A belt is tensioned by sliding its motor plate away from a beam. Design the small part that lets an M4 × 25 screw do the pushing.

It sits on top of the plate, over two 4.5 mm holes that are 16 mm apart across the direction of sliding. The screw runs along the direction of sliding, midway between those holes and 4 mm above the plate, and presses on the beam's end, 15 mm from the line of the holes. The plate may move 5 mm either way from there.

The motor is close by: a cylinder 104 mm across, with its axis 43 mm further from the beam and 56 mm to the side.

The push is 124 N, and it must be possible to set it finely. Twenty a year, in a dry laboratory.

This is a nut with a foot, so a plain block does it: flat 6061-T6 bar, sawn to 8 × 25 × 8 mm and tapped M4 three times in a jig.

Two threads stand upright, 16 mm apart, for screws that come up through the plate. The third runs between them along the direction of sliding, at mid-height, 4 mm up, with 4 mm of metal to each neighbour. Its 6 mm of length gives the jack screw 8 turns, far more than 124 N needs, and keeps it straight. One turn moves the plate 0.7 mm.

Eight millimetres of thickness leaves 11 mm to the beam, so 6 mm remain when the plate is slid fully in. The corner nearest the motor clears it by over 6 mm.

Outward, a plain block 10 mm thick would fall short. With the plate 5 mm out, its far face would be 25 mm from the beam, the screw's whole length, and the thread may end 2.1 mm below the head; so the screw would be sure to push the plate only 2.9 mm out, and 0.4 mm less if it is short within its tolerance. At 8 mm thick, the far face is 24 mm from the beam, which the shortest screw, 24.6 mm, still reaches. The jack thread is drilled out to 5 mm across, 2 mm deep, from the side away from the beam. It then ends 22 mm from the beam, and the shortest screw has thread up to 22.5 mm, so the plate can be pushed the full 5 mm.

The part in build123d (millimetres):

```python
"""Jack block. The nut of the jack screw, tapped three times M4."""

from build123d import *

JACK_SIZE = (8, 25, 8)
JACK_SCREW_PITCH = 16
JACK_RELIEF_D, JACK_RELIEF_DEPTH = 5, 2  # room for the plain shank under the jack screw's head
UP = (Align.CENTER, Align.CENTER, Align.MIN)
SIDES = (-1, 1)


def facing(origin, normal, along=None):
    """A seat: z points out of the face."""
    return Plane(origin, x_dir=along, z_dir=normal).location


with BuildPart() as block:
    Box(*JACK_SIZE, align=UP)
    with Locations(*[(0, s * JACK_SCREW_PITCH / 2) for s in SIDES], facing((0, 0, JACK_SIZE[2] / 2), (1, 0, 0))):
        Hole(2)
    with Locations(facing((JACK_SIZE[0] / 2, 0, JACK_SIZE[2] / 2), (1, 0, 0))):  # the side away from the beam
        Hole(JACK_RELIEF_D / 2, JACK_RELIEF_DEPTH)

result = block.part
```
